Behind a drone's cameras, this piece links the roll motor to the two sides of the frame that carries them. The roll axis is the origin, x to the right and y up. The motor's face has a 7.9 mm pilot and four M3 threads on a 20 mm circle at 45°. The sides end in blocks 8 mm wide, from y = 21 to 51, at x = 91 and −103, each with M3 threads at y = 31 and 41. They must shift 3 mm either way to balance the load. A post that limits roll takes an M3 screw at (0, 40), and a 2.4 mm lead crosses at (−84, 36) in a grommet for an 8.5 mm hole. The carried mass is about 1.3 kg, centred 70 mm ahead, with 3 g landings. Ten a year.

Landing makes the worst load: 1.3 × 9.81 × 3 × 0.070 = 2.7 N m, which twists each half of the bar with 1.35 N m. In a strip 30 × 3 mm, less the 8.5 mm lead hole, shear is 3 × 1,350 / (21.5 × 9) = 21 MPa. A flat 3 mm plate of 6061-T6 is strong enough, so it is laser-cut, tumbled and anodised.

The bar runs from y = 21 to 51, the full height of the blocks. Its middle drops to y = −14 to surround the motor's bolts, and sloping edges lead the load outward. It reaches from x = −113 to 101, off-centre as the blocks are.

Four level slots with 6 mm of travel let the sides move 3 mm each way. The 8 mm centre hole is reamed, because it alone centres the load on the motor. Two 20 mm holes flank the stop post.

The part in build123d (millimetres):

```python
"""Yoke crossbar. Drawn about the roll axis, which lies below the bar so that it passes through the cameras. The side plates slide along it to balance."""

import math
from build123d import *

M3_CLEAR = 3.4
THICK_T = 3
DRIVE_BELL_CIRCLE = 20
PILOT_HOLE = 8
YOKE_SHIFT, TILT_DROP = 6, 5  # the tilt axis's middle lies left of and under the roll axis, which so passes through the centre of mass
TRIM_TRAVEL = 6
ROLL_STOP_R = 40
YOKE_HALF, YOKE_BACK, YOKE_TOP, YOKE_BAR_H, YOKE_KNEE, YOKE_EYE_R = 101, 77, 56, 30, 58, 18
YOKE_GROMMET = (-84, 36)
YOKE_GROMMET_HOLE = 8.5
BLOCK_W = 8
BLOCK_NARROW = 10
YOKE_BLOCK = (YOKE_HALF - BLOCK_W / 2, -YOKE_BACK + THICK_T + BLOCK_W / 2, YOKE_TOP - YOKE_BAR_H / 2)


def polar(radius, angle):
    return radius * math.cos(math.radians(angle)), radius * math.sin(math.radians(angle))


def bolt_circle(diameter):
    return [polar(diameter / 2, angle) for angle in (45, 135, 225, 315)]


def holes(points, diameter):
    """Cuts round holes in the sketch that is open."""
    with Locations(*points):
        Circle(diameter / 2, mode=Mode.SUBTRACT)


def slots(points, travel, rotation=0):
    """Cuts slots for M3 screws in the sketch that is open."""
    with Locations(*points):
        SlotCenterToCenter(travel, M3_CLEAR, rotation=rotation, mode=Mode.SUBTRACT)


def rounded_outline(points, radius):
    """A face through points whose corners are rounded."""
    with BuildSketch() as outline:
        Polygon(*points)
        fillet(outline.vertices(), radius)
    return outline.sketch


def bell_seat():
    """Cuts the holes for a gimbal motor's bell in the sketch that is open."""
    holes(bolt_circle(DRIVE_BELL_CIRCLE), M3_CLEAR)
    Circle(PILOT_HOLE / 2, mode=Mode.SUBTRACT)


CROSSBAR_HOLES = [(s * YOKE_BLOCK[0] - YOKE_SHIFT, YOKE_BLOCK[2] - TILT_DROP + z * BLOCK_NARROW / 2) for s in (1, -1) for z in (1, -1)]
CROSSBAR_TOP = YOKE_TOP - TILT_DROP

low, reach = CROSSBAR_TOP - YOKE_BAR_H, YOKE_HALF + THICK_T + TRIM_TRAVEL / 2
right, left = ([(s * YOKE_EYE_R, -YOKE_EYE_R + 4), (s * (YOKE_EYE_R + 14), 4), (s * YOKE_KNEE, low), (s * reach - YOKE_SHIFT, low), (s * reach - YOKE_SHIFT, CROSSBAR_TOP)] for s in (1, -1))
outline = rounded_outline(right + left[::-1], 2)
with BuildPart() as piece:
    with BuildSketch():
        add(outline)
        bell_seat()
        slots(CROSSBAR_HOLES, TRIM_TRAVEL)
        holes([(0, ROLL_STOP_R)], M3_CLEAR)
        holes([(s * 18, 32) for s in (1, -1)], 20)
        holes([YOKE_GROMMET], YOKE_GROMMET_HOLE)
    extrude(amount=THICK_T)

result = piece.part
```
